- Floor of a warehouse robot's welded frame; 300 a year. Carries walls, battery (24 kg) and bumper knocks.
- Datum: robot's middle at the floor, x across, y rearward. Underside at z 30.
- Covers fit round it: 797 x 1,197 mm inside, corners cut 89 x 127.5; the side covers rest at z 70.
- Walls on top: rails' outer faces x ±140; side walls' inner faces x ±310; end walls' y ±505; bulkheads' y ±60. Beyond the end walls, 3 mm splash walls carry on the rails' line: outer faces x ±140, tabs at y ±545.
- Running gear enters from below, from x ±48 outward. Wheels (200 mm, y 0) leave sideways. Casters at (±250, ±460) sweep 196 mm at z 35.
- Battery feet: 20 mm, at x ±95, y -264 ±140.
- M4 screws, bumper, z 55: ends x ±100, ±250; corner faces ±45 and side stubs ±22 from their middles.
- M4, charger, rear: x ±56, z 112 ±19; its studs need 84 x 16.
- M4 also for electrics tray and belly cover.
- Drag strap, underneath: M5 at (-80, 522). Bumper leads: 10 mm holes at x 0, z 55, front and rear.

The pan has to tie the walls together although both sides are largely open for the running gear. I laser it from 4.76 mm S235, thick enough to tap M4, and fold a 40 mm high edge round all eight sides. The edge stiffens the floor, backs the covers and takes the bumper screws.

Each side has one opening for wheel, motor and arms. It leaves a floor strip 84 mm wide between the motors, and runs out to the side over 212 mm, so a 200 mm wheel can leave sideways. The caster holes are 210 mm, 7 mm clear of the sweep all round.

At the rear the edge rises to z 150 over 160 mm and carries the charger, with a 96 x 32 mm window for its studs. Slots locate the walls for welding. The battery's feet drop into 21.5 mm holes, which stop it sliding. Holes close to a bend are drilled after folding.

The model, in FreeCAD:

```python
"""Base pan. z = 0 is its underside, 30 mm above the floor; the heights among the constants count from the floor."""

import math
import FreeCAD as App
import Part
from FreeCAD import Vector

SKIRT_T = 1.52
BRACKET_T = 3.04
FRAME_T = 4.76
FRAME_R = 5  # inside radius of the base pan's bends
LEAD_HOLE = 10
LENGTH = 1200
WIDTH = 800
CHAMFER, SIDE_BEND = 90, 35  # what a corner takes off the width, and its angle to the side
HALF_L, HALF_W, END_BEND = LENGTH / 2, WIDTH / 2, 90 - SIDE_BEND
CORNER_X = HALF_W - CHAMFER
CORNER_Y = HALF_L - CHAMFER / math.tan(math.radians(SIDE_BEND))
SIDE_SKIRT_HALF = 382
BUMPER_Z = 55
STUB_RUN = CORNER_Y - SIDE_SKIRT_HALF
END_BUMPER_SCREWS, FACET_BUMPER_SCREWS, STUB_BUMPER_SCREWS = (-250, -100, 100, 250), (-45, 45), (-22, 22)
CASTER_X = 250
CASTER_Y = 460
CASTER_WELL = 210
PIVOT_Y = 310
CLEARANCE, PAN_TOP = 30, 70
FLOOR_Z = CLEARANCE + FRAME_T
RAIL_X, WALL_X, WALL_Y, BULKHEAD_Y = 140, 310, 505, 60  # a rail's outer face; the others' inner faces
CORE_Y = WALL_Y + FRAME_T
WHEEL_GAP = 106
WELL_X = 155
BELLY_SCREWS = [(x, y) for x in (-120, 120) for y in (-70, 70)]
TAB_L = 40
TAB_PLAY = 0.4
RAIL_TABS, SIDE_WALL_TABS, END_WALL_TABS = (-240, -110, 110, 240), ((-260, 260), (-360, -200, 0, 200, 360)), ((-80, 80), (-210, 210))
BULKHEAD_TABS = (0,), (-80, 80)
DRAG_AT = (-80, 522)
SPLASH_Y = CORE_Y + 35
DOCK_HALF, DOCK_TOP, DOCK_Z = 80, 150, 112
CHARGE_SCREWS = [(u, v) for u in (-56, 56) for v in (-19, 19)]
BATTERY_Y = -264
BATTERY_FEET = [(x, y) for x in (-95, 95) for y in (-140, 140)]
TRAY_Y = 273
TRAY_SCREWS = [(-112, 185), (112, 185), (0, -185), (0, -60)]


def contour(*corners):
    """A closed outline through corners (x, y) or (x, y, radius)."""
    points = [Vector(c[0], c[1], 0) for c in corners]
    bends = []
    for i, corner in enumerate(corners):
        point = points[i]
        radius = corner[2] if len(corner) > 2 else 0
        if not radius:
            bends.append((point, None, point))
            continue
        back = (points[i - 1] - point).normalize()
        ahead = (points[(i + 1) % len(points)] - point).normalize()
        half = back.getAngle(ahead) / 2
        run = radius / math.tan(half)
        middle = point + (back + ahead).normalize() * (radius / math.sin(half) - radius)
        bends.append((point + back * run, middle, point + ahead * run))
    edges = []
    for (start, middle, end), following in zip(bends, bends[1:] + bends[:1]):
        if middle is not None:
            edges.append(Part.Arc(start, middle, end).toShape())
        edges.append(Part.LineSegment(end, following[0]).toShape())
    return Part.Face(Part.Wire(edges))


def window(x0, y0, x1, y1, radius=0):
    return contour((x0, y0, radius), (x1, y0, radius), (x1, y1, radius), (x0, y1, radius))


def oblong(width, height, radius=0, at=(0, 0)):
    return window(at[0] - width / 2, at[1] - height / 2, at[0] + width / 2, at[1] + height / 2, radius)


def mitre(depth, bend):
    """How far a mitre runs along an edge in that depth."""
    return depth * math.tan(math.radians(bend / 2))


def plan(inset):
    """The eight corners of the body's plan, drawn in by inset, anticlockwise from the front."""
    x, y, u, v = HALF_W - inset, HALF_L - inset, CORNER_X - mitre(inset, END_BEND), CORNER_Y - mitre(inset, SIDE_BEND)
    return [(-u, -y), (u, -y), (x, -v), (x, v), (u, y), (-u, y), (-x, v), (-x, -v)]


def pad(face, start, end, plane=App.Placement()):
    """Extrudes a face between two heights above a plane."""
    solid = face.translated(Vector(0, 0, start)).extrude(Vector(0, 0, end - start))
    return solid.transformed(plane.toMatrix())


def holes(points, diameter, start, end, plane=App.Placement()):
    return [Part.makeCylinder(diameter / 2, end - start, Vector(x, y, start)).transformed(plane.toMatrix()) for x, y in points]


def flange(start, end, out, up, thickness, leg, radius):
    """A right-angled bend and a straight leg on the edge from start to end of a sheet's inside face. The sheet runs toward out and turns toward up."""
    r, outer, slant = radius, radius + thickness, math.sqrt(0.5)

    def at(x, y):
        return start + out * x + up * y

    section = Part.Wire([
        Part.Arc(at(0, -thickness), at(outer * slant, r - outer * slant), at(outer, r)).toShape(),
        Part.LineSegment(at(outer, r), at(outer, r + leg)).toShape(),
        Part.LineSegment(at(outer, r + leg), at(r, r + leg)).toShape(),
        Part.LineSegment(at(r, r + leg), at(r, r)).toShape(),
        Part.Arc(at(r, r), at(r * slant, r - r * slant), at(0, 0)).toShape(),
        Part.LineSegment(at(0, 0), at(0, -thickness)).toShape(),
    ])
    return Part.Face(section).extrude(end - start)


def place(x, y, turn=0):
    return App.Placement(Vector(x, y, 0), App.Rotation(Vector(0, 0, 1), turn))


CENTRE = [(0, 0)]
UP = Vector(0, 0, 1)
HALF_TURN = place(0, 0, 180)
FRONT, RIGHT = place(0, -HALF_L), place(-HALF_W, 0, -90)
REAR, LEFT = HALF_TURN * FRONT, HALF_TURN * RIGHT
FACETS = [place(sx * (HALF_W - CHAMFER / 2), sy * (HALF_L + CORNER_Y) / 2, sx * (90 + sy * SIDE_BEND)) for sx, sy in ((1, -1), (-1, -1), (-1, 1), (1, 1))]
STUBS = [side * place(way * (SIDE_SKIRT_HALF + STUB_RUN / 2), 0) for side, way in ((LEFT, -1), (RIGHT, 1), (RIGHT, -1), (LEFT, 1))]
BUMPER_RUNS = [(FRONT, END_BUMPER_SCREWS), (REAR, END_BUMPER_SCREWS), *((f, FACET_BUMPER_SCREWS) for f in FACETS), *((f, STUB_BUMPER_SCREWS) for f in STUBS)]


def on(face, along, height, depth=0):
    """A place on one of the body's faces, with its z pointing out."""
    return face * App.Placement(Vector(along, depth, height), App.Rotation(Vector(1, 0, 0), 90))


def slots(level):
    """Slots for the walls' lower (0) or upper (1) tabs."""
    along, across, middle = TAB_L + TAB_PLAY, FRAME_T + TAB_PLAY, FRAME_T / 2
    pattern = []
    for side in (1, -1):
        pattern += [oblong(across, along, at=(side * (RAIL_X - middle), y)) for y in RAIL_TABS]
        pattern += [oblong(across, along, at=(side * (WALL_X + middle), y)) for y in SIDE_WALL_TABS[level]]
        pattern += [oblong(along, across, at=(x, side * (WALL_Y + middle))) for x in END_WALL_TABS[level]]
        pattern += [oblong(along, BRACKET_T + TAB_PLAY, at=(x, side * (BULKHEAD_Y + BRACKET_T / 2))) for x in BULKHEAD_TABS[level]]
        if not level:
            pattern += [oblong(BRACKET_T + TAB_PLAY, along, at=(side * (RAIL_X - BRACKET_T / 2), y)) for y in (-SPLASH_Y, SPLASH_Y)]
    return [pad(slot, 0, FRAME_T) for slot in pattern]


corners = plan(SKIRT_T + FRAME_T + FRAME_R)
home = App.Placement(Vector(0, 0, -CLEARANCE), App.Rotation())
pan = pad(contour(*corners), 0, FRAME_T)
sheets = []
for a, b in zip(corners, corners[1:] + corners[:1]):
    a, b = Vector(*a, FRAME_T), Vector(*b, FRAME_T)
    along = (b - a).normalize()
    # The sides are open at the drive wheels, which come straight off their hubs
    gap = [(a + b) * 0.5 + along * (way * (WHEEL_GAP + 3)) for way in (-1, 1)] if abs(along.x) < 1e-6 else []
    ends = [a + along * 3, *gap, b - along * 3]
    for start, end in zip(ends[::2], ends[1::2]):
        sheets.append(flange(start, end, along.cross(UP), UP, FRAME_T, PAN_TOP - FLOOR_Z - FRAME_R, FRAME_R))

# The rear flange rises to carry the charging block
dock = on(home * REAR, 0, 0, SKIRT_T + FRAME_T)
sheets.append(pad(contour((-DOCK_HALF, PAN_TOP), (DOCK_HALF, PAN_TOP), (DOCK_HALF, DOCK_TOP, 10), (-DOCK_HALF, DOCK_TOP, 10)), 0, FRAME_T, dock))
pan = pan.multiFuse(sheets).removeSplitter()
cuts = [pad(oblong(96, 32, 8, (0, DOCK_Z)), 0, FRAME_T, dock)]
cuts += holes([(u, DOCK_Z + v) for u, v in CHARGE_SCREWS], 4, 0, FRAME_T, dock)
for face, screws in BUMPER_RUNS:
    wall = on(home * face, 0, BUMPER_Z, SKIRT_T + FRAME_T)
    cuts += holes([(u, 0) for u in screws], 4, 0, FRAME_T, wall)
    if screws is END_BUMPER_SCREWS:
        cuts += holes(CENTRE, LEAD_HOLE, 0, FRAME_T, wall)
pan = pan.cut(cuts)

# Each side's running gear comes up through the floor
casters = []
for y, turn in ((-CASTER_Y, 90), (CASTER_Y, -90)):  # turned to keep the cylinders' seams inside the wells
    casters += holes([(0, -CASTER_X), (0, CASTER_X)], CASTER_WELL, 0, FRAME_T, place(0, y, turn))
pan = pan.cut(casters)
half = [(42, 50, 8), (WELL_X, 50, 8), (WELL_X, CASTER_Y, 0), (303, CASTER_Y, 0), (303, PIVOT_Y + 30, 5), (295, PIVOT_Y + 15, 5), (295, WHEEL_GAP, 5), (HALF_W, WHEEL_GAP, 0)]
well = half + [(x, -y, r) for x, y, r in half[::-1]]
pan = pan.cut([pad(contour(*((side * x, y, r) for x, y, r in well)), 0, FRAME_T) for side in (1, -1)])

cuts = slots(0)
cuts += holes(BATTERY_FEET, 21.5, 0, FRAME_T, place(0, BATTERY_Y))
cuts += holes(TRAY_SCREWS, 4, 0, FRAME_T, place(0, TRAY_Y))
cuts += holes(BELLY_SCREWS, 4, 0, FRAME_T)
cuts += holes([DRAG_AT], 5, 0, FRAME_T)
pan = pan.cut(cuts)

result = pan
Part.show(result)
```
